The shaft of a brushed motor also drives the first and only gear stage of a field robot's wheel. Positions run from the shaft's rear end.

- Rear ball bearing, bore 10 mm: 0 to 8. Front one, bore 12 mm: 78 to 86. Both inner rings are pressed on.
- Armature and commutator, bore 14 mm, pressed on between 8.5 and 67.
- It meshes with a gear of 98 teeth, module 0.8, 20°, profile shift -0.4, face from 97 to 109, at 43.2 mm centres. There is no bearing beyond the gear.
- A cover lies at 110.5.
- Torque: 1.1 N m rated, 2.7 N m for seconds.
- Grease at the gear; 40 a year.

The centres leave room for ten teeth, so I cut the pinion on the shaft itself; a separate one would have hardly any wall. Ten teeth would be undercut, and a shift of +0.4 all but avoids it. It also matches the gear's -0.4. The tips are cut back to 10 mm, which leaves them 0.38 mm wide; at full height they would be less than half of that.

The pinion is overhung, and the hob needs somewhere to run out. A sharp groove there would crack, so I turn a waist of 6.6 mm, just under the tooth roots, that swells toward the bearing in a 12 mm radius. At peak the teeth push with 2.7/0.004/cos 20° = 718 N. The worst section, 6.8 mm across and 8.5 mm from mid-face, sees about 200 MPa.

The steel is 16MnCr5, turned from both ends. Pinion and waist are case-hardened, while the three seats stay soft and are ground. A 16 mm collar separates armature and front bearing.

CAD program (FreeCAD, mm):

```python
"""Rotor shaft, along z. Its rear end lies at z = -82, so a position counted from that end is z + 82."""

import math
import FreeCAD as App
import Part
from FreeCAD import Vector

MODULE = 0.8
PINION_TEETH = 10
SHIFT = 0.4
BACKLASH = 0.05
PINION_D = 10
LEAD = 0.5  # lead-in chamfers
BEARING_FIT, CORE_GRIP = 0.01, 0.04  # a bearing's pressed ring is so tight; the armature's interference
COIL_Z = (-59, -15)
BEARINGS = {"6000": (10, 8), "6001": (12, 8)}  # bore, width
BEARING_Z = {"6000": -82, "6001": -4}
ARMATURE_BORE, ROTOR_COLLAR, PINION_Z = 14, 16, (14, 27.5)  # the pinion is overhung
PINION_RAMP, WAIST_D, WAIST_R = 1.5, 6.6, 12  # the hob runs out in a round, case-hardened waist, which swells as the bending grows: 80 MPa at rated torque, 200 at peak


def sin(degrees):
    return math.sin(math.radians(degrees))


def cos(degrees):
    return math.cos(math.radians(degrees))


def tan(degrees):
    return math.tan(math.radians(degrees))


def seat(bearing):
    """The radius of a bearing's seat on the shaft, and its two faces. The inner rings turn under the load and are pressed on k5."""
    bore, wide = BEARINGS[bearing]
    return (bore + BEARING_FIT) / 2, BEARING_Z[bearing], BEARING_Z[bearing] + wide


def involute_teeth(teeth, shift, z):
    """The outline of a 20 degree spur gear at height z, with a tooth on +x."""
    pitch_r = MODULE * teeth / 2
    base, tip, root = pitch_r * cos(20), pitch_r + MODULE * (1 + shift), pitch_r + MODULE * (shift - 1.25)
    roll = lambda r: math.degrees(math.tan(math.acos(base / r)) - math.acos(base / r))
    half = math.degrees((MODULE * (math.pi / 2 + 2 * shift * tan(20)) - BACKLASH) / (2 * pitch_r)) + roll(pitch_r)
    radii = (base, (base + tip) / 2, tip)
    point = lambda r, a: Vector(r * cos(a), r * sin(a), z)
    edges = []
    for k in range(teeth):
        mid = 360 * k / teeth
        rise, fall = ([point(r, mid + s * (half - roll(r))) for r in radii] for s in (-1, 1))
        gap = [point(root, mid + half), point(root, mid + 180 / teeth), point(root, mid + 360 / teeth - half)]
        edges += [
            Part.Arc(*rise).toShape(),
            Part.Arc(rise[2], point(tip, mid), fall[2]).toShape(),
            Part.Arc(*fall[::-1]).toShape(),
            Part.makeLine(fall[0], gap[0]),
            Part.Arc(*gap).toShape(),
            Part.makeLine(gap[2], point(base, mid + 360 / teeth - half)),
        ]
    return Part.Face(Part.Wire(edges))


CORE_SEAT_R = (ARMATURE_BORE + CORE_GRIP) / 2
ROTOR_REAR = [(seat("6000")[0] - LEAD, seat("6000")[1]), (seat("6000")[0], seat("6000")[1] + LEAD), (seat("6000")[0], seat("6000")[2]), (CORE_SEAT_R - LEAD, seat("6000")[2]),
              (CORE_SEAT_R, seat("6000")[2] + LEAD), (CORE_SEAT_R, COIL_Z[1]), (ROTOR_COLLAR / 2, COIL_Z[1])]
STUB_Z = seat("6001")[2] + (BEARINGS["6001"][0] - PINION_D) / 2  # the front bearing's lead-in ends here
ROTOR_FRONT = [(ROTOR_COLLAR / 2, seat("6001")[1]), (seat("6001")[0], seat("6001")[1]), (seat("6001")[0], seat("6001")[2]), (PINION_D / 2, STUB_Z)]
PINION_END = [(PINION_D / 2, PINION_Z[1] - LEAD), (PINION_D / 2 - LEAD, PINION_Z[1])]


def waist():
    """Behind the pinion: the top of the ramp on its teeth, the lowest place, and the middle and the end of the arc that rises from there to the stub."""
    deep = (PINION_D - WAIST_D) / 2
    half = math.degrees(math.acos((WAIST_R - deep) / WAIST_R)) / 2
    middle, end = ((WAIST_D / 2 + WAIST_R * (1 - cos(a)), PINION_Z[0] - WAIST_R * sin(a)) for a in (half, 2 * half))
    return (PINION_D / 2, PINION_Z[0] + PINION_RAMP), (WAIST_D / 2, PINION_Z[0]), middle, end


top, lowest, middle, end = waist()
# the outline lies in the YZ plane, so that the seam of the turned faces falls between two teeth
outline = [lowest, top] + PINION_END + [(0, PINION_Z[1]), (0, seat("6000")[1])] + ROTOR_REAR + ROTOR_FRONT + [end]
edges = Part.makePolygon([Vector(0, r, z) for r, z in outline]).Edges
edges.append(Part.Arc(*[Vector(0, r, z) for r, z in (end, middle, lowest)]).toShape())
shaft = Part.Face(Part.Wire(edges)).revolve(Vector(0, 0, 0), Vector(0, 0, 1), 360)

length = PINION_Z[1] - PINION_Z[0]
teeth = involute_teeth(PINION_TEETH, SHIFT, PINION_Z[0]).extrude(Vector(0, 0, length))
gaps = Part.makeCylinder(PINION_D, length, Vector(0, 0, PINION_Z[0])).cut(teeth)

result = shaft.cut(gaps)
Part.show(result)
```
